- Datum: the mast's axis and the bearing's seat plane; x rearward, z up. The mast is a 120 mm square steel tube.
- The part carries the lower of two bearings on which a loaded jib swings in front of this mast.
- Bearing unit: stands on the part at x = −160, 175 mm long fore and aft and 100 mm wide. Two M14 bolts at ±72 mm in x; two 6 mm locating pins at (−105, 17) and (−215, −17). The shaft needs a 56 mm opening.
- Load: 2.8 kN down, with 10.3 kN horizontally 21 mm above the seat. The horizontal force points at the mast or to either side. Shoulder and elbow can also bring the load behind the bearing; the force then pulls away from the mast with up to about 6 kN, and to the side with about 5 kN at the same time.
- The mast must not be cut: it is an air duct.
- Painted steelwork in rain and dust; 40 needed a year.

The awkward load is the sideways one. It acts 100 mm ahead of the mast, so it twists and wrenches the joint. A plate butted against the front face would hang on one weld. I fold a channel from 6 mm S235 that straddles the mast. Its inside is 0.2 mm wider than the tube, and its ears lap both sides by 45 mm, so the welds sit 120 mm apart and nothing pierces the duct.

The back ends at the mast's front face and bears on it when the jib points straight ahead. With the load behind the bearing, the ears hold the pull alone: 6 kN at 70 mm above their middle and 2.8 kN at 100 mm ahead make 0.70 kN·m, which their two sections of 6 × 63 mm take, pull included, at about 96 MPa. The 5 kN to the side, also 100 mm ahead, make 0.50 kN·m; with the ears' middles 126 mm apart that is 4 kN in each, or 11 MPa more: about 107 MPa, under half the yield of S235. The sideways moment is 10.3 kN × 100 mm; the 132 mm wide back alone takes it at about 59 MPa.

The sides are 80 mm deep at the mast and taper to 32 mm at the tip, following the bending moment. The locating-pin holes are jig-placed after welding, together with those of the upper bearing, so the two share one axis.

CAD program (CadQuery, mm):

```python
"""Bearing shelf. Carries the lower shoulder bearing on its back, at z = 0; the ears lap the mast.

Drawn upside down: turn it 180 degrees about x to bring it to the brief's datum, with its sides hanging below the seat.
"""

import cadquery as cq

SHOULDER_X = -160
BEAM = 120
BRACKET_T, BRACKET_R = 6, 8
SHELF_FRONT, SHELF_EAR, SHELF_TIP, SHELF_DEEP = -255, -15, 32, 80
UNIT_BOLTS = 144
UNIT_PIN_D = 6
UNIT_PINS = ((55, 17), (-55, -17))
SHAFT_HOLE = 56
CLEAR = {3: 3.4, 4: 4.5, 5: 5.5, 6: 6.6, 8: 9, 10: 11, 12: 13.5, 14: 15, 16: 17.5, 20: 21}


def channel(length, width, height, t, r):
    """A U along x that stands on its back and opens upward, of thickness t and inside radius r."""
    inside = (
        cq.Workplane("XY", origin=(0, 0, t))
        .box(length, width - 2 * t, height, centered=(False, True, False))
        .edges("|X and <Z")
        .fillet(r)
    )
    return (
        cq.Workplane("XY")
        .box(length, width, height, centered=(False, True, False))
        .edges("|X and <Z")
        .fillet(r + t)
        .cut(inside)
    )


MAST_UNIT_PINS = [(SHOULDER_X + u, -v) for u, v in UNIT_PINS]


def unit_holes(x, pins, depth):
    """Bolt holes, pin holes and shaft clearance for one bearing unit."""
    return (
        cq.Workplane("XY")
        .pushPoints([(x, 0)])
        .circle(SHAFT_HOLE / 2)
        .pushPoints([(x - UNIT_BOLTS / 2, 0), (x + UNIT_BOLTS / 2, 0)])
        .circle(CLEAR[14] / 2)
        .pushPoints(pins)
        .circle(UNIT_PIN_D / 2)
        .extrude(depth)
    )


bend = BRACKET_T + BRACKET_R + 3
side = (
    cq.Workplane("XZ")
    .polyline([
        (SHELF_FRONT, -1),
        (-BEAM / 2, -1),
        (-BEAM / 2, bend),
        (SHELF_EAR, bend),
        (SHELF_EAR, SHELF_DEEP),
        (-BEAM / 2, SHELF_DEEP),
        (SHELF_FRONT, SHELF_TIP),
    ])
    .close()
    .extrude(BEAM, both=True)
)
shelf = (
    channel(SHELF_EAR - SHELF_FRONT, BEAM + 2 * BRACKET_T + 0.2, SHELF_DEEP, BRACKET_T, BRACKET_R)
    .translate((SHELF_FRONT, 0, 0))
    .intersect(side)
    .cut(unit_holes(SHOULDER_X, MAST_UNIT_PINS, BRACKET_T))
)

result = shelf
```
